Each finger of a centring gripper is turned by a gear on its shaft. Three are fitted to a gripper, so 450 are needed a year, and all must set their fingers at the same angle without adjustment.

- Shaft seat: 22.03 mm across, with a 6 mm wide key that stands out to 13.5 mm from the axis. The key points along the finger.
- Above the gear is a shaft collar, 47 across. Below it lies a thrust washer, 24 x 42, on which the gear rests and slides. The space between them is 12 mm.
- The driving gear has 43 teeth, module 2, 20°, with its centre 69 mm away.
- Torque is 8 N m in normal use and 32 N m with one finger blocked.
- The shaft is lowered into mesh with its gear already on. Grease, 5 to 60 °C.

A centre distance of 69 less the other gear's 43 leaves a pitch radius of 26, so 26 teeth. The width fills the 12 mm between collar and washer. The root circle is 47 across, so the 42 mm washer runs inside the tooth roots.

The torque goes through the press fit. A 22.00 bore on a 22.03 seat holds roughly 100 N m at a friction of 0.12, three times the blocked-finger load. The key's task is the angle. Its keyway lies exactly under a tooth, so every gear sets its finger alike. It is cut to 13.8 from the axis, 0.3 clear of the key, and leaves over 9 mm to the tooth root.

The gear is turned, broached and hobbed from 16MnCr5, then case-hardened for the flanks and the sliding face. The bore is ground last. Tooth ends are chamfered by 1 mm to find their mesh.

The model, in build123d:

```python
"""Finger gear."""

import math
from build123d import *

LEAD = 0.5
MODULE, PRESSURE_ANGLE, BACKLASH = 2, 20, 0.09  # teeth thinned to DIN 3967 cd25
FINGER_TEETH = 26
GEAR_W = 12
TOOTH_LEAD = 1  # chamfer on the ends of the teeth, which slide into mesh
RACK_PITCH = math.pi * MODULE
GEAR_SEAT_D = 22
KEY_W = 6
KEYWAY = 2.8


def polar(radius, angle):
    return radius * math.cos(math.radians(angle)), radius * math.sin(math.radians(angle))


def point_length(d):
    """The cone of a 118 degree drill."""
    return d / 2 / math.tan(math.radians(59))


class Turned(BasePartObject):
    """A profile of (radius, z) points, revolved about Z."""

    def __init__(self, profile, mode=Mode.ADD):
        section = Face(Wire.make_polygon([(r, 0, z) for r, z in profile]))
        super().__init__(Solid.revolve(section, 360, Axis.Z), mode=mode)


class Bore(Turned):
    """A hole down from the face, with a lead-in chamfer, and a flat floor or a drill's point."""

    def __init__(self, d, depth, lead=0.0, point=False):
        mouth = [(d / 2 + lead, 0), (d / 2, -lead)] if lead else [(d / 2, 0)]
        super().__init__([(0, 0), *mouth, (d / 2, -depth), (0, -depth - point * point_length(d))], Mode.SUBTRACT)


class GearTeeth(BaseSketchObject):
    """An involute spur gear with a tooth on +X, and the root that a hob to ISO 53 leaves."""

    def __init__(self, teeth):
        pitch_r, alpha, step = MODULE * teeth / 2, math.radians(PRESSURE_ANGLE), 360 / teeth
        tip_r, root_r, hob_r = pitch_r + MODULE, pitch_r - 1.25 * MODULE, 0.38 * MODULE
        depth = pitch_r - root_r - hob_r
        aside = RACK_PITCH / 4 + BACKLASH / 2 - depth * math.tan(alpha) - hob_r / math.cos(alpha)

        def involute(r):
            beta = math.acos(pitch_r * math.cos(alpha) / r)
            return r, math.degrees((RACK_PITCH / 2 - BACKLASH) / (2 * pitch_r) + math.tan(alpha) - alpha - math.tan(beta) + beta)

        def trochoid(slope):
            rolled = depth / math.tan(slope)
            x, y = pitch_r - depth - hob_r * math.sin(slope), rolled + hob_r * math.cos(slope)
            return math.hypot(x, y), step / 2 - math.degrees(math.atan2(y, x) - (rolled - aside) / pitch_r)

        root = [trochoid(alpha + (math.pi / 2 - alpha) * k ** 2 / 25) for k in range(6)]
        flank = [root[0]] + [involute(root[0][0] + (tip_r - root[0][0]) * k / 6) for k in range(1, 7)]
        edges = []
        for at in (step * k for k in range(teeth)):
            edges += [Edge.make_spline([Vector(*polar(r, at + side * a)) for r, a in curve]) for side in (-1, 1) for curve in (root, flank)]
            edges.append(Edge.make_three_point_arc(*(polar(tip_r, at + side * flank[-1][1]) for side in (-1, 0, 1))))
            edges.append(Edge.make_three_point_arc(*(polar(root_r, at + a) for a in (root[-1][1], step / 2, step - root[-1][1]))))
        super().__init__(Face(Wire(edges)))


def tooth_ends(teeth, low, high):
    """The blank that a gear's teeth are cut in, with its two chamfers."""
    r, over = MODULE * (teeth / 2 + 1) - TOOTH_LEAD, 2 * TOOTH_LEAD
    return [(0, low), (r, low), (r + over, low + over), (r + over, high - over), (r, high), (0, high)]


with BuildPart() as gear:
    with BuildSketch():
        GearTeeth(FINGER_TEETH)
    extrude(amount=GEAR_W, dir=(0, 0, 1))
    Turned(tooth_ends(FINGER_TEETH, 0, GEAR_W), Mode.INTERSECT)
    with Locations((0, 0, GEAR_W)):
        Bore(GEAR_SEAT_D, GEAR_W, LEAD)
    Box(GEAR_SEAT_D / 2 + KEYWAY, KEY_W, GEAR_W, align=(Align.MIN, Align.CENTER, Align.MIN), mode=Mode.SUBTRACT)

result = gear.part
```
